This is the electronics floor of a two-wheeled waiter robot, 310 mm above the ground.

- Datum: mast axis; x to the right as seen from the robot's front, y rearward, mm.
- Pillars above and below: M8 at (±114, ±102).
- Mast fixings: M8 at (0, ±49), bringing about 280 N, level and front to back, from the loaded tray. The mast stands on this floor and also brings about 250 N down: load, tray, arms, head and its own weight.
- Main board: M3 supports at (83, ±80), (173, ±80), (96, 0), (160, 0).
- Two driver boards: M3 supports at x -170 and -86, y ±8 and ±78.
- Sensor bracket: M4 at (±18, -185). Switchgear rail: M4 at (±87, 115).
- Leads from below arrive near (±56, -40). Battery leads rise between y 183 and 201.
- Screws at (±40, 175) in the deck above are driven from below.
- Room: a circle of 250 radius.
- Dry interior; 200 a year.

Everything fixes to one flat level, so a laser-cut blank with no bends is enough. I choose 3 mm 5052: about 1 kg before its holes, where steel would put 3 kg well above the wheels. It is also soft enough for clinched standoffs and nuts, so boards and rail can be screwed on from above without anyone holding a nut beneath.

The farthest board support is 191 mm from the axis. A radius of 205 mm leaves 12 mm of sheet beyond its hole and stays well inside the room given.

At the back the disc is cut straight at y 165. That lets the battery leads rise behind it, and gives a screwdriver a straight way to the screws at y 175.

Two 30 mm holes at (±56, -40) take rubber grommets, since a bare laser-cut edge would chafe the leads. The battery leads bend up round the straight back edge, one of them passing only 9 mm beneath, with no clip to hold them off. They have no fuse yet, so two of them chafed through to the sheet could short a battery. The whole of that edge, 243 mm long, therefore gets push-on rubber edging for 3 mm sheet, fitted before the leads are laid. It stands out 4 mm at most, which leaves the screwdriver 6 mm beside the axis of the screws at y 175, and it grips 8 mm deep at most, to stay clear of the switchgear, which reaches back to y 155. The mast's 280 N acts in the plane of the sheet, where it is stiffest. Its 250 N down bends the sheet. Taken as a strip 370 mm wide that spans the 228 mm between pillars, the sheet bears 250 × 228 / 4 = 14,250 N mm on a modulus of 555 mm³: 26 MPa, with a sag of about 1 mm. Even three times that stress close to the mast stays well below the 160 MPa or so at which 5052-H32 yields.

The part in CadQuery (millimetres):

```python
"""Middle deck."""

import cadquery as cq

DECK_R = 205
DECK_T = 3
MID_BACK = 165  # this straight edge gets push-on rubber edging, to guard the battery leads
PILLAR_PITCH = (228, 204)
EYE_FOOT_Y = -185
EYE_SCREWS = 36
MAST = 40
MAST_BOLT = 29
GROMMET = 30
LOW_GROMMETS = [(-56, -40), (56, -40)]
RAIL_Y = 115
RAIL_SCREWS = 174
MAIN_SCREWS = (160, 90)
MAIN_PROPS = [(0, -32), (0, 32)]
MAIN_X = 128
DRIVER_SCREWS = (84, 70)
DRIVER_X = -128
DRIVER_Y = 43
SIDES = (-1, 1)


def corners(pitch, x=0, y=0):
    return [(x + i * pitch[0] / 2, y + j * pitch[1] / 2) for i in SIDES for j in SIDES]


BOARD_POSTS = [(MAIN_X - y, x) for x, y in corners(MAIN_SCREWS) + MAIN_PROPS] + [p for s in SIDES for p in corners(DRIVER_SCREWS, DRIVER_X, s * DRIVER_Y)]
MAST_FEET = [(0, s * (MAST / 2 + MAST_BOLT)) for s in SIDES]
DECK_NUTS = [(s * EYE_SCREWS / 2, EYE_FOOT_Y) for s in SIDES] + [(s * RAIL_SCREWS / 2, RAIL_Y) for s in SIDES]

# room for the battery leads, and for a screwdriver to the screws in the deck above
back = (
    cq.Workplane("XY")
    .box(2 * DECK_R, DECK_R, DECK_T, centered=(True, False, False))
    .translate((0, MID_BACK, 0))
)

result = (
    cq.Workplane("XY")
    .circle(DECK_R)
    .extrude(DECK_T)
    .cut(back)
    .faces(">Z")
    .workplane(origin=(0, 0, 0))
    .pushPoints(corners(PILLAR_PITCH) + MAST_FEET)
    .hole(8.5)
    .pushPoints(LOW_GROMMETS)
    .hole(GROMMET)
    .pushPoints(BOARD_POSTS)
    .hole(4.2)  # M3 clinch standoffs
    .pushPoints(DECK_NUTS)
    .hole(5.4)  # M4 clinch nuts
)
```
